A surgeon steers the microscope head by two grips, one in each hand. Design the grip; the same part serves both sides.

- Support: a level steel rod, 12 mm across. The grip points forward and down at 46° to it. The rod's end lies about 37 mm below the grip's top, near its middle.
- Thumb side: a keypad 23.6 wide and 71.6 long, ends rounded to 7.8, with its top edge 16 below the grip's top. Its body is 8 thick. Its connections need space behind the lower half.
- Finger side: two push buttons, 8 across and 15 long, centred 62 and 76 below the top, wired to the keypad.
- Two leads, 3 and 1.5 mm thick, arrive from above and behind.

Allow for a 150 N pull at the lower end, gloves, a drape over everything, and long sessions. We build 600 a year.

The grip needs a hand-shaped outside and passages that cross inside at several angles. A mould would need many cores for that, so at 600 a year I print it in PA12 powder.

The body is a row of ellipses, up to 48 mm deep and 40 mm wide, and 162 mm long. Three shallow finger grooves lie on the back. The lower part is hollow with 6 mm walls, of which 2.6 to 3.4 mm is left under the grooves: a weak spot to test. Walls of 4 mm would leave only 0.6 mm at the thinnest, less than powder printing reliably makes.

The keypad drops into a pocket 24 × 72 mm, with a deeper well behind its lower half. Two 8.2 mm holes take the buttons, and 4 mm holes join them to the well. A 5 mm hole brings in both leads, which take 4.5 mm side by side; a 4 mm hole would pass only the thicker one. It ends behind the keypad's upper half, 27 mm above the well, and the keypad lies flat on the floor between them. So a groove 6 mm wide and 4 mm deep takes the leads from the hole to the well.

The rod is glued into a 12.2 mm hole over about 30 mm. A 150 N pull 125 mm below its end makes 19 N m. Over a 20 mm arm, that presses about 5 MPa on the hole on average and 10 MPa at its ends, well under the 45 MPa or so that PA12 bears. A sideways pull, 97 mm below the rod, twists the grip on it with 15 N m. Only the glue holds that, at about 2 MPa: a joint to test as well.

The part in FreeCAD (millimetres):

```python
"""Grip, drawn upright: z = 0 is its top, x points to the thumb side, and the level rod's hole lies aslant."""

import FreeCAD as App
import Part
from FreeCAD import Vector

POST_AT = (-22, 112)
GRIP_ROD_Z = 168
GRIP_AT = (34, 192)
GRIP_LEAN = 44
X, Y, Z = Vector(1, 0, 0), Vector(0, 1, 0), Vector(0, 0, 1)


def pocket(x0, x1, y0, y1, z0, z1, r=0):
    """A box whose edges along x are rounded."""
    box = Part.makeBox(x1 - x0, y1 - y0, z1 - z0, Vector(x0, y0, z0))
    if r:
        box = box.makeFillet(r, [e for e in box.Edges if abs(e.Vertexes[0].X - e.Vertexes[-1].X) > 0.01])
    return box


def loft(rows, wall=0):
    """A smooth solid through level ellipses, drawn in by wall."""
    wires = [Part.Wire(Part.Ellipse(Vector(x, 0, z), deep - wall, wide - wall).toShape()) for z, x, deep, wide in rows]
    return Part.makeLoft(wires, True, False, False, 8)


GRIP_ROD = (-12, 84)
GRIP_ROD_D = 12
GRIP_ROWS = [(0, 0, 9, 8), (-5, 1, 17, 15), (-18, 3, 23, 19), (-48, 6, 24, 20), (-82, 8, 21, 18), (-118, 5, 22, 18), (-146, -2, 18, 15), (-158, -6, 12, 10), (-162, -7, 6, 5)]  # z, x, half depth, half width
GRIP_PLACE = App.Placement(Vector(GRIP_AT[0], 0, GRIP_AT[1]), App.Rotation(Y, -GRIP_LEAN))
KEYPAD_X, BRAKE_KEYS = 20, (-62, -76)
KEYPAD_LEAD = [Vector(-30, 0, 12), Vector(KEYPAD_X, 0, -22)]

grip = loft(GRIP_ROWS).cut(loft(GRIP_ROWS[4:7], 6))
for z, x in ((-94, -23), (-113, -25.5), (-132, -28)):
    grip = grip.cut(Part.makeCylinder(12, 60, Vector(x, 30, z), -Y))  # finger grooves
grip = grip.cut(pocket(KEYPAD_X, 40, -12, 12, -88, -16, 8))
grip = grip.cut(pocket(0, KEYPAD_X, -8, 8, -86, -52, 4))
grip = grip.cut(pocket(KEYPAD_X - 4, KEYPAD_X, -3, 3, -54, -20))  # takes both leads from their hole to the well
for z in BRAKE_KEYS:
    grip = grip.cut(Part.makeCylinder(8.2 / 2, 20, Vector(-24, 0, z), X))
    grip = grip.cut(Part.makeCylinder(4 / 2, 6, Vector(1, 0, z), -X))
grip = grip.cut(Part.makeCylinder(5 / 2, 64, KEYPAD_LEAD[0], KEYPAD_LEAD[1] - KEYPAD_LEAD[0]))
rod_hole = Part.makeCylinder((GRIP_ROD_D + 0.2) / 2, GRIP_ROD[1], Vector(POST_AT[0], 0, GRIP_ROD_Z), X)
grip = grip.cut(rod_hole.transformed(GRIP_PLACE.inverse().toMatrix()))

result = grip.removeSplitter()
Part.show(result)
```
